- The shaft ties a drone propeller and its rotor cap to two ball bearings.
- Datum: lower face of the lower bearing, heights upward.
- Bearings: 6000, bore 10 mm, at 0 to 8 and 23 to 31 mm. Inner rings are a press fit; both go on from below.
- A DIN 471 10 x 1 circlip under the lower bearing takes the thrust.
- Rotor cap: 10 mm bore from 42 to 47 mm, resting on the shaft. Blade holder above it: 10.1 mm bore up to 50.3 mm.
- One M5 screw from above, reaching down to 40.2 mm, clamps holder and cap to the shaft.
- A fixed plug lies 3.4 mm below the datum.
- Thrust 135 N upward, up to 4,200 rpm. Drive torque goes straight from cap to holder.
- Spray and damp; 6,000 a year.

Torque bypasses this shaft, so fits and corrosion decide it, not strength: 135 N on the 9.6 mm groove section is under 2 MPa. Stainless 420 resists damp and can be hardened. It is turned with stock on the journals, hardened to 48 HRC and ground to 10.005 mm for the press fit.

Between the bearings it is relieved to 9.8 mm. The upper ring then presses only over the two short journals and runs free between them.

A 14 mm collar from 31 to 42 mm sets the upper bearing below and carries the cap above. Over it, the shaft is 9.965 mm, so cap and holder slip on. The M5 thread is 12 mm deep, and the screw uses 9.8 mm of it.

The circlip groove is 1.1 mm wide, right under the lower bearing. The shaft ends 2.5 mm below the datum, 0.9 mm clear of the plug.

CAD program (CadQuery, mm):

```python
"""Rotor shaft. The brief's datum, the lower face of the lower bearing, is at z = 15 here."""

import math
import cadquery as cq

TAP_DRILL = {3: 2.5, 4: 3.3, 5: 4.2, 8: 7.0, 12: 10.5, 16: 14.5}
BEARING_W = 8
BEARING_Z = (15, 38)
JOURNAL = 10.005
SHAFT_WAIST = 9.8
CARRIER_TOP = BEARING_Z[1] + BEARING_W
CIRCLIP_Z, CIRCLIP_GROOVE = 14, 9.6  # DIN 471 10 x 1
SHAFT_FROM, SHAFT_TO, SHAFT_COLLAR = 12.5, 65, 14
SHAFT_TAPPED, SHAFT_DRILLED = 12, 15
SHAFT_RELIEF = (BEARING_Z[0] + BEARING_W + 0.5, BEARING_Z[1] - 0.5)
CAP_WEB = 57


def tan(degrees):
    return math.tan(math.radians(degrees))


def revolved(points):
    """Radius and height, revolved about z."""
    return cq.Workplane("XZ").polyline(points).close().revolve(360, (0, 0), (0, 1))


def tapped(thread, length, drilled):
    """A tapped hole down from z = 0, with its drill's point."""
    core = TAP_DRILL[thread] / 2
    return revolved([(0, 0), (thread / 2, 0), (thread / 2, -length), (core, -length), (core, -drilled), (0, -drilled - core / tan(59))])


r, collar, groove, waist = JOURNAL / 2, SHAFT_COLLAR / 2, CIRCLIP_GROOVE / 2, SHAFT_WAIST / 2
low, high = SHAFT_RELIEF
shaft = revolved([(0, SHAFT_FROM), (r - 0.4, SHAFT_FROM), (r, SHAFT_FROM + 0.4), (r, CIRCLIP_Z - 0.1), (groove, CIRCLIP_Z - 0.1), (groove, CIRCLIP_Z + 1), (r, CIRCLIP_Z + 1),
                  (r, low), (waist, low), (waist, high), (r, high), (r, CARRIER_TOP), (collar, CARRIER_TOP), (collar, CAP_WEB), (r - 0.02, CAP_WEB), (r - 0.02, SHAFT_TO - 0.4), (r - 0.42, SHAFT_TO), (0, SHAFT_TO)])
shaft = shaft.cut(tapped(5, SHAFT_TAPPED, SHAFT_DRILLED).translate((0, 0, SHAFT_TO)))

result = shaft
```
